A drone carries its batteries on a flat deck, under a lid that crews open at every battery change. Datum: the middle of the deck's upper face, y aft, z up.

1. The deck's edge is twelve-sided: front and rear at y ±180, sides at x ±222. Flanks turn in by 14 degrees from y ±34. Corner faces pass through (±156, ±168), square to a line 64 degrees from x.
2. The rim rests on a foam seal at z 1.5.
3. The packs fill 318 x 246 mm up to z 124. Three carrying handles, at x 0 and ±106, rise to z 133 within 50 mm of the middle.
4. Two hinges on the front face have M3 screws at x ±85 and ±107, 10 mm above the rim.
5. One M4 hand screw holds the rear at x 0, 12 mm above the rim.
6. Rotor wash, rain, sun and knocks.
7. 100 a year.

A light shell this large, at 100 a year, suits vacuum forming over a male tool. ASA stands sunlight without paint. The wall is 1.6 mm.

Forming needs draft, so the lower band leans in by 3.5 degrees up to z 60, and the facets above lean further. The rim sits 2 mm inside the deck's edge, over the seal. Its outward edges have a 6 mm radius, so the sheet does not thin sharply there.

The top is at z 154. Two ridges stand over the outer packs' handles, and the trough between them lies at z 141, which still leaves about 6 mm over the middle handle. Outside the ridges the roof falls at 22 degrees and sheds rain. These creases also stiffen a sheet that would drum in the rotor wash if it were flat. Those at the foot of the trough's sides are drawn sharp, which is wrong for forming: the sheet reaches them last and thins there, and a knock could crack it. They must have a 6 mm radius on the tool.

The part is trimmed level at the rim. Four 3.4 mm holes for the hinges and one of 4.5 mm for the hand screw are drilled in a jig.

The part in FreeCAD (millimetres):

```python
"""Canopy. Heights are over the floor: the middle of the deck's upper face, the brief's datum, is at (0, 0, 756)."""

import math
import FreeCAD as App
import Part
from FreeCAD import Vector


def sin(degrees):
    return math.sin(math.radians(degrees))


def cos(degrees):
    return math.cos(math.radians(degrees))


def tan(degrees):
    return math.tan(math.radians(degrees))


BOTH = (1, -1)
CLEAR = {2.5: 2.9, 3: 3.4, 4: 4.5, 5: 5.5}  # ISO 273 medium clearance holes
SPAN = 1900
ARM_Z = 723  # arm axes over the floor
ARM_HEADINGS = (0, 64, 116, 180, 244, 296)  # the motors stand 60 degrees apart; the corner arms pass beside the centre
OUTER_ARM = 533  # fold to rotor axis
INNER_ARM = 195  # hub face to fold
PLATE = 3
HUB_GAP = 60  # between bottom plate and deck
DECK_Z = ARM_Z + HUB_GAP / 2 + PLATE
HUB_Y = 180
HUB_X = SPAN / 2 - OUTER_ARM - INNER_ARM
FLANK_ANGLE, FLANK_Y = 14, 34  # the vented flanks start this far from the side arms
CANOPY_Z, CANOPY_WAIST, CANOPY_TOP = DECK_Z + 1.5, 816, 910
CANOPY_RIM, CANOPY_LEAN = 2, 3.5  # inside the deck's edge; degrees of the lower band
CANOPY_CROWN = (32, 36, 30, 27)  # front, corner, flank and side facets inside the deck's edge, at the top
CANOPY_R = 6  # of its outward edges; the inward creases of the trough are sharp
CANOPY_WALL = 1.6
RIDGE_X, ROOF_SLOPE = (70, 116), 22
TROUGH_Z, NOTCH_Z, TROUGH_X, RAMP_Y = 897, 877, 40, (120, 157)
LID_HINGE_X = 96
LID_SCREW_X = 11
LID_SCREW_Z = 10


def socket(k):
    """The x and y of the hub face's middle at arm k."""
    reach = OUTER_ARM + INNER_ARM
    return (SPAN / 2 * cos(60 * k) - reach * cos(ARM_HEADINGS[k]), SPAN / 2 * sin(60 * k) - reach * sin(ARM_HEADINGS[k]))


def prism(points, way):
    """A polygon of these points, extruded."""
    return Part.Face(Part.makePolygon(points + points[:1])).extrude(way)


def hub_plan(insets, z=0):
    """The hub's twelve-sided outline, with its front, corner, flank and side faces moved in by these amounts."""
    faces = [(90, (0, HUB_Y)), (ARM_HEADINGS[1], socket(1)), (FLANK_ANGLE, (HUB_X, FLANK_Y)), (0, (HUB_X, 0))]
    lines = [(a, p[0] * cos(a) + p[1] * sin(a) - inset) for (a, p), inset in zip(faces, insets)]
    quarter = [((d * sin(b) - e * sin(a)) / sin(b - a), (e * cos(a) - d * cos(b)) / sin(b - a)) for (a, d), (b, e) in zip(lines, lines[1:])]
    half = quarter[::-1] + [(-x, y) for x, y in quarter]
    points = [Vector(x, y, z) for x, y in half] + [Vector(-x, -y, z) for x, y in half]
    return Part.makePolygon(points + points[:1])


def canopy_core():
    """The canopy's facets, one edge radius inside its skin."""
    r, foot, top = CANOPY_R, CANOPY_Z - 20, CANOPY_TOP - CANOPY_R
    along_x, along_y = Vector(2 * HUB_X, 0, 0), Vector(0, 2 * HUB_Y, 0)

    slant = (RIDGE_X[0] - TROUGH_X) / (CANOPY_TOP - NOTCH_Z)
    floor = TROUGH_X + r * (math.hypot(1, slant) - slant)
    notch = [(-floor, NOTCH_Z - r), (floor, NOTCH_Z - r), (floor + 50 * slant, NOTCH_Z - r + 50), (-floor - 50 * slant, NOTCH_Z - r + 50)]
    ramp = [(RAMP_Y[0] - r / 4, TROUGH_Z - r), (2 * RAMP_Y[1] - RAMP_Y[0] - r / 4, 2 * NOTCH_Z - TROUGH_Z - r)]
    ramp = ramp[::-1] + [(-y, z) for y, z in ramp]
    trough = prism([Vector(x, -HUB_Y, z) for x, z in notch], along_y)
    trough = trough.cut(prism([Vector(-HUB_X, y, z) for y, z in ramp], along_x))

    band = [((CANOPY_RIM + r / cos(CANOPY_LEAN) + (z - CANOPY_Z) * tan(CANOPY_LEAN),) * 4, z) for z in (foot, CANOPY_WAIST)]
    crown = ([inset + r for inset in CANOPY_CROWN], CANOPY_TOP)
    core = Part.makeLoft([hub_plan(insets, z) for insets, z in [*band, crown]], True, True)

    ridge = RIDGE_X[1] - r * tan(ROOF_SLOPE / 2)
    eave = top - (HUB_X - ridge) * tan(ROOF_SLOPE)
    roof = [(-HUB_X, foot), (HUB_X, foot), (HUB_X, eave), (ridge, top), (-ridge, top), (-HUB_X, eave)]
    core = core.common(prism([Vector(x, -HUB_Y, z) for x, z in roof], along_y))
    return core.cut(trough).removeSplitter().Solids[0]


def canopy_form(core, wall=0.0, skirt=0.0):
    """The canopy's outside; with a wall, the room in it. A skirt lengthens it downward."""
    skin = core.makeOffsetShape(CANOPY_R - wall, 1e-4, inter=True)
    form = Part.makeSolid(skin.Shells[0])
    return form.common(Part.makeBox(2 * HUB_X, 2 * HUB_Y, 200, Vector(-HUB_X, -HUB_Y, CANOPY_Z - skirt)))


def lid_hole(x, height, d):
    """A hole through the front face, at this height up the face."""
    inward = Vector(0, cos(CANOPY_LEAN), -sin(CANOPY_LEAN))
    at = Vector(x, CANOPY_RIM - HUB_Y + height * sin(CANOPY_LEAN), CANOPY_Z + height * cos(CANOPY_LEAN))
    return Part.makeCylinder(d / 2, 3.3, at - inward * 0.3, inward)


CANOPY_HOLES = [lid_hole(sx * LID_HINGE_X + s * LID_SCREW_X, LID_SCREW_Z, CLEAR[3]) for sx in BOTH for s in BOTH]
# the catch's hole is in the rear face
CANOPY_HOLES += [lid_hole(0, LID_SCREW_Z + 2, CLEAR[4]).rotated(Vector(0, 0, 0), Vector(0, 0, 1), 180)]

core = canopy_core()
canopy = canopy_form(core).cut(canopy_form(core, CANOPY_WALL, 5))
for hole in CANOPY_HOLES:
    canopy = canopy.cut(hole)

result = canopy
Part.show(result)
```
